- Task: stop a suspension pivot pin from turning or creeping out of a robot's side wall, yet let a technician release it from outside.
- Datum: the pin's axis on the wall's outer face; x along the wall, y up.
- Pin: 24.95 mm in diameter, hardened. Across its top is a slot 6.8 mm wide, whose floor is a flat 8.5 mm above the axis. The slot runs from 0.2 mm below the wall's face to 6.6 mm above it.
- Wall: steel, with M4 threads at x -20, 0 and 20, y 36.
- Load: friction in the bushes turns the pin with up to 5 Nm and pushes it lengthwise with up to 400 N.
- Damp and dirty, behind a cover. 1,200 a year.

A flat plate in the pin's slot can stop both movements. I choose 6.35 mm S235, which leaves the pin 0.45 mm of end play in its 6.8 mm slot. Laser cutting gives the whole shape, and zinc keeps the damp off.

The plate is 58 x 38 mm. Its lower edge lies 9 mm above the axis: 0.5 mm clear of the flat, so it slides in easily, and still 3.5 mm deep in the pin. The pin can turn about 3 degrees before the flat's edge meets the plate. The 5 Nm then push there with about 5/0.0086 = 580 N, shared by three M4 screws in 4.5 mm holes. With those screws out, the plate lifts off and the pin can be drawn.

The model, in build123d:

```python
"""Pin keeper."""

from build123d import *

PLATE_T = 6.35
CLEAR = {3: 3.4, 4: 4.5, 5: 5.5, 6: 6.6, 8: 9, 10: 11}  # ISO 273 medium
PIN_FLAT = 8.5
KEEPER_SCREWS = [(y, 36) for y in (-20, 0, 20)]


def contour(*corners):
    """A closed outline through corners (x, y) or (x, y, radius)."""
    with BuildSketch() as outline:
        with BuildLine():
            Polyline([c[:2] for c in corners], close=True)
        make_face()
        for x, y, radius in (c for c in corners if len(c) > 2 and c[2]):
            fillet(outline.vertices().sort_by_distance((x, y, 0))[0], radius)
    return outline.sketch


def window(x0, y0, x1, y1, radius=0):
    return contour((x0, y0, radius), (x1, y0, radius), (x1, y1, radius), (x0, y1, radius))


def pad(sketch, start, end, plane=Plane.XY, mode=Mode.ADD):
    """Extrudes a sketch between two heights above a plane."""
    extrude(plane.offset(start) * sketch, amount=end - start, dir=plane.z_dir, mode=mode)


def bosses(points, diameter, start, end, plane=Plane.XY, mode=Mode.ADD):
    with BuildSketch() as circles:
        with Locations(*points):
            Circle(diameter / 2)
    pad(circles.sketch, start, end, plane, mode)


def holes(points, diameter, start, end, plane=Plane.XY):
    bosses(points, diameter, start, end, plane, Mode.SUBTRACT)


with BuildPart() as keeper:
    pad(window(-29, PIN_FLAT + 0.5, 29, 47, 4), 0, PLATE_T)
    holes(KEEPER_SCREWS, CLEAR[4], 0, PLATE_T)

result = keeper.part
```
